An air cylinder closes the jaw of a robot's carton gripper. This piece holds the cylinder under the gripper's frame. Its mass counts against the payload.

Origin on the tool axis; y runs along the jaw's travel (mm).

- Above: two beams across y, 80 wide, centred at y = ±140. Four M8 bolts come through them at x = ±60.
- Below: the cylinder's two feet, each 93 wide and 56 long, with two M10 at x = ±31.5. These lie at y = 73 and y = −387.
- The cylinder's axis is 63 below the feet's seat. It pulls with up to 2.7 kN.
- Build 400 a year, for damp halls.

One flat plate can reach both beams and both feet, so nothing needs bending or welding. It is plasma-cut from 6061-T6, its edges are milled, and it is drilled and tapped.

Thickness follows from the feet's threads. At 19.05 mm an M10 has nearly twice its diameter in aluminium, and the hole can go right through.

The rear foot hangs 207 mm beyond the beam. Pull times height is 2.7 × 63 = 170 N m. Over the 460 mm between the feet that makes 370 N, which bends the plate at the beam's edge with 77 N m, or 8 MPa.

The plate is 156 mm wide from beam to beam, where the M8 holes need it. Behind the rear beam it narrows to 101 mm at the rear foot, which saves mass. It ends 8 mm behind that foot.

The model, in CadQuery:

```python
"""Cylinder bracket. A plate under both centre beams, from which the cylinder hangs with a foot at each end"""

import cadquery as cq

CLEAR = {3: 3.4, 4: 4.5, 5: 5.5, 6: 6.6, 8: 9, 10: 11, 12: 13.5, 16: 17.5, 20: 22, 24: 25}
BEAM = 80
CENTRE_Y = 140
STROKE = 250
PULL_Y = 475
BRACKET_T = 19.05


def grid(dx, dy, x=0, y=0):
    return [(x + i * dx / 2, y + j * dy / 2) for i in ((-1, 1) if dx else (0,)) for j in ((-1, 1) if dy else (0,))]


BRACKET_GAP = 120
BRACKET_BOLTS = grid(BRACKET_GAP, 2 * CENTRE_Y)
AIR_FOOT = (93, 63, 56)
AIR_FOOT_SCREWS = grid(63, 0, 0, -41)
FLOATING_L = 87
AIR_L = 128 + STROKE
AIR_ROD_END = 46 + STROKE
AIR_THREAD = 40
AIR_FACE = PULL_Y - BEAM / 2 - FLOATING_L - AIR_THREAD / 2 - AIR_ROD_END
BRACKET_THREADS = [(x, end + hand * y) for end, hand in ((AIR_FACE, -1), (AIR_FACE - AIR_L, 1)) for x, y in AIR_FOOT_SCREWS]


def bracket_outline():
    wide, beams = BRACKET_GAP / 2 + 18, CENTRE_Y + BEAM / 2
    half = [(wide, beams), (wide, -beams), (AIR_FOOT[0] / 2 + 4, AIR_FACE - AIR_L - AIR_FOOT[2] - 8)]
    return half + [(-u, v) for u, v in half[::-1]]


result = (
    cq.Workplane("XY")
    .polyline(bracket_outline())
    .close()
    .extrude(BRACKET_T)
    .edges("|Z")
    .edges("not (>Y or <Y)")
    .fillet(30)
    .edges("|Z and (>Y or <Y)")
    .fillet(10)
    .faces(">Z")
    .workplane(origin=(0, 0, BRACKET_T))
    .pushPoints(BRACKET_BOLTS)
    .hole(CLEAR[8])
    .faces(">Z")
    .workplane(origin=(0, 0, BRACKET_T))
    .pushPoints(BRACKET_THREADS)
    .hole(10)
)
```
